A short horizontal slide has a drive screw and two guide shafts between two end supports. Design one support that fits both ends; 8 are needed a year.

All positions count from the screw's axis.
- Screw bearing: 8 × 22 × 7 mm, with a thrust of up to 400 N.
- Guide shafts: 20 mm h6, with M8 threads in their ends, 18 mm in front of the axis and 61 mm above and below.
- The carriage plate is 32 mm behind, with clearance holes for M6 at 55 mm above and below.
- At one end, four motor standoffs are held by M4 screws on a 47.14 mm square.
- At that end a switch is fixed to the front with two M3 screws, 42 mm apart and 16 mm outward from the support's inner face.
- At the other end, a moving plate passes 44 mm in front.

The shafts must stay parallel, or the slide binds.

Binding is the risk, so the bearing seat and both shaft seats are milled from the same side in one set-up. Their spacing then repeats from block to block.

The block is 6061-T6, 74 × 160 × 20 mm, anodised. Its front is 42 mm from the axis, 2 mm short of the moving plate.
- The bearing seat is 22 mm H7 and 7 mm deep, with an 18 mm hole behind it. The remaining 13 mm takes the thrust on the outer ring.
- Each shaft enters a 20 mm H7 seat, 4 mm deep, and is drawn in by an M8 screw through a 9 mm hole. The seat locates and the screw only pulls.
- Two M6 threads, 13 mm deep, fix the back to the carriage plate.

The motor and switch holes are in every block, though only one end uses them. One part then serves both ends.

The part in CadQuery (millimetres):

```python
"""End block, lying on its outer face. From the screw's axis, x points to the front and y up; z points to the other support."""

import cadquery as cq


def grid(xs, ys):
    return [(x, y) for x in xs for y in ys]


def pair(a, middle=0):
    return (middle - a, middle + a)


PITCH = {3: 0.5, 4: 0.7, 5: 0.8, 6: 1, 8: 1.25, 10: 1.5}
CLEAR = {3: 3.4, 4: 4.5, 5: 5.5, 6: 6.6, 8: 9}
LEAD_IN = 0.5
FACE = 80
NEMA_HOLES = grid(pair(47.14 / 2), pair(47.14 / 2))
B608 = (8, 22, 7)
LIP_608 = 18
ALU_T = 6
SLIDER_PAD = 10
CARRIAGE_IN = FACE / 2 + SLIDER_PAD
CARRIAGE_OUT = CARRIAGE_IN + ALU_T
CARRIAGE_TIP = -285
REACH_Y = -88
END_T, END_H, END_FRONT, END_TAP, REED_TAP = 20, 160, 42, 13, 6
END_BACK = REACH_Y + CARRIAGE_OUT
END_X = (-48, CARRIAGE_TIP + END_T)  # inner faces
END_SCREWS = pair(55)
GUIDE_D, GUIDE_Y, GUIDE_Z, GUIDE_SEAT = 20, -106, pair(61), 4
GUIDE_SEATS = grid([REACH_Y - GUIDE_Y], GUIDE_Z)
REED_SCREWS = pair(21)
HOME_REED_X = -32


def core(size):
    return {8: 6.8}.get(size, size - PITCH[size])


def core_depth(size, deep):
    return deep + 3 * PITCH[size]


def tapped(body, face, ys, z, size, deep):
    """Blind threads in the selected side face, at height z."""
    points = [(y, 0) for y in ys]
    return (
        body.faces(face)
        .workplane(origin=(0, 0, z))
        .pushPoints(points)
        .hole(size, deep)
        .pushPoints(points)
        .hole(core(size), core_depth(size, deep))
    )


block = (
    cq.Workplane("XY", origin=(END_BACK, 0, 0))
    .box(END_FRONT - END_BACK, END_H, END_T, centered=(False, True, False))
    .edges("|Z")
    .fillet(1)
)

block = (
    block.faces(">Z")
    .workplane(origin=(0, 0, END_T))
    .pushPoints([(0, 0)])
    .hole(B608[1], B608[2])  # H7 for a bearing 608
    .pushPoints(GUIDE_SEATS)
    .hole(GUIDE_D, GUIDE_SEAT)  # H7 for the guide shafts
)

# lead-ins of the seats
block = (
    block.faces(">Z")
    .edges("%CIRCLE")
    .filter(lambda e: e.radius() > GUIDE_D / 4)
    .chamfer(LEAD_IN)
)

block = (
    block.faces(">Z")
    .workplane(origin=(0, 0, END_T))
    .pushPoints([(0, 0)])
    .hole(LIP_608)
    .pushPoints(GUIDE_SEATS)
    .hole(CLEAR[8])
    .pushPoints(NEMA_HOLES)
    .hole(CLEAR[4])
)

block = tapped(block, "<X", END_SCREWS, END_T / 2, 6, END_TAP)
block = tapped(block, ">X", REED_SCREWS, END_X[0] + END_T - HOME_REED_X, 3, REED_TAP)

result = block
```
